If the latch drive in a foot of a space arm fails, someone takes off this cover and puts a spanner in. The rest of the time it must close the foot's skin without an edge that snags. Twelve a year are needed.

Heights are from the foot's rear face, radii from its axis. The opening in the skin is 80.5 mm across and 15.5 mm high, with corners of 6.25 mm radius, centred at 123.25 mm. The skin's outside widens from 96 mm radius at a height of 111 mm to 98 mm at 137 mm; its inside is at 93 mm. Behind it stands a metal frame of 83.5 mm radius, with an M3 thread 20° to either side of the opening's middle, at the same height. The skin is thin plastic and shouldn't carry the screws' pull. Hands will lean on the cover.

On either side the root of a hollow wing grows out of the skin, and the opening cuts into it from 20 mm off the opening's middle. The wing's side is flat and parallel to the foot's axis. Measured square to the opening, it lies 96.1 mm from the axis at 20 mm off the middle, and 93.6 mm at the opening's end. Below a height of about 125 mm it slopes back into the skin, by 0.79 mm for each mm down.

The cover continues a slightly conical skin, so it is curved, and it has bosses behind. Printing it in PA12 powder gives that shape without a mould, which a dozen a year wouldn't repay. It is painted afterwards.

It measures 80 × 15 mm, which leaves a gap of 0.25 mm all round. In the middle the outer face follows the skin's cone, and the wall is 3.4 to 4.5 mm thick. On the cone alone, the cut edge of a wing's root would stand up to 5 mm above either end of the cover, and could snag. So the outer face rises there to the wings' faces, and the wall grows to 9 mm at the ends.

The wings' faces begin 20 mm off the middle with a step of up to 1 mm, which could snag too. On the cover a flat takes it away. It lies parallel to the opening, 96.06 mm from the axis, and runs from the wing's edge up to 6 mm toward the middle, where it meets the cone. Above the opening the step runs on in the skin, 0.6 mm high at the opening and 0.1 mm at the wings' front end, at a height of 140 mm. The skin's designer is asked to fill it with the same flat; until that is done, the edge there can still snag, and so can the cover's upper edge, which stands up to 0.6 mm above the skin from 17 to 20 mm off the middle.

Two 9 mm bosses reach inward to 83.5 mm radius, and their ends are cut to the frame's curve. The screws clamp boss against frame, so neither their pull nor a leaning hand loads the thin skin. Their heads bear at 92 mm radius in 6.2 mm counterbores. An M3 cap head then ends at 95 mm, below the surface, and no screw stands out. The holes for the screws are 3.4 mm.

CAD program (FreeCAD, mm):

```python
"""Release cover. Lies in the shroud over the spanner's window, flush with its cone and with the wings' roots, and stands on the frame on two bosses."""

import math
import FreeCAD as App
import Part
from FreeCAD import Vector

CLEAR = {2.5: 2.9, 3: 3.4, 4: 4.5, 5: 5.5, 8: 8.5}      # clearance holes
SHROUD_R = 96
SHROUD_END = 161
SHROUD_WALL = 3
SKIRT_R, SKIRT_Z = 98, 137
PANEL_END = 111
PANEL_CORNER = 6
WING_R = 145
WING_FRONT = 140
WING_EDGE = 96.06                 # from the axis to a wing's face where it begins, 20 off the middle
# The two facets of the +y wing that the cover crosses, each by three corners, anticlockwise from outside.
WING_FACETS = (((-16, 144, 36), (-21, 80, 36), (-84, 118, 120)),
               ((-84, 118, 120), (-92, 53, 110), (-92, 53, 140)))
FRAME_R = 82
FRAME_BAND_R = 83.5
PINION_Z = (126.5, 135.5)
HEX_FROM = 120
HAND_ANGLE = 180
HAND_COVER = (80, 15)
HAND_SCREW_AT = 20
HAND_SEAT_R = 92
HEX_Z = (HEX_FROM + PINION_Z[0]) / 2


def polar(r, angle, z=0.0):
    return Vector(r * math.cos(math.radians(angle)), r * math.sin(math.radians(angle)), z)


HAND_SCREW_ANGLES = [HAND_ANGLE + side * HAND_SCREW_AT for side in (1, -1)]


def hand_opening():
    """The cover's outline as a block from the axis out along -x."""
    length, width = HAND_COVER
    block = Part.makeBox(WING_R, length, width, Vector(-WING_R, -length / 2, HEX_Z - width / 2))
    corners = [e for e in block.Edges if abs(e.Length - WING_R) < 1e-6]
    return block.makeFillet(PANEL_CORNER, corners)


def wing_root():
    """The root of the +y wing as a solid, with a flat from its edge to the cone, so that no step is left."""
    # from inside the cone to beyond the cover's end
    root = Part.makeBox(WING_EDGE, 50, WING_FRONT, Vector(-WING_EDGE, 10, 0))
    for facet in WING_FACETS:
        a, b, c = [Vector(*corner) for corner in facet]
        normal = (b - a).cross(c - a)
        root = root.cut(Part.makeCylinder(300, 300, a, normal))      # all that lies outside the facet
    return root


right = wing_root()
left = right.mirror(Vector(0, 0, 0), Vector(0, 1, 0))
# the shroud's cone, from the panel's end to the skirt
skin = Part.makeCone(SHROUD_R, SKIRT_R, SKIRT_Z - PANEL_END, Vector(0, 0, PANEL_END))
skin = skin.multiFuse([right, left])
skin = skin.cut(Part.makeCylinder(SHROUD_R - SHROUD_WALL, SHROUD_END))

cover = hand_opening().common(skin)
bosses, holes = [], []
for angle in HAND_SCREW_ANGLES:
    out = polar(1, angle)
    seat = polar(HAND_SEAT_R, angle, HEX_Z)
    bosses.append(Part.makeCylinder(4.5, HAND_SEAT_R - FRAME_R + SHROUD_WALL, polar(FRAME_R, angle, HEX_Z), out))
    holes.append(Part.makeCylinder(6.2 / 2, 25, seat, out))
    holes.append(Part.makeCylinder(CLEAR[3] / 2, 12, seat, -out))
cover = cover.multiFuse(bosses).removeSplitter()
for hole in holes:
    cover = cover.cut(hole)
cover = cover.cut(Part.makeCylinder(FRAME_BAND_R, SHROUD_END))

result = cover.removeSplitter()
Part.show(result)
```
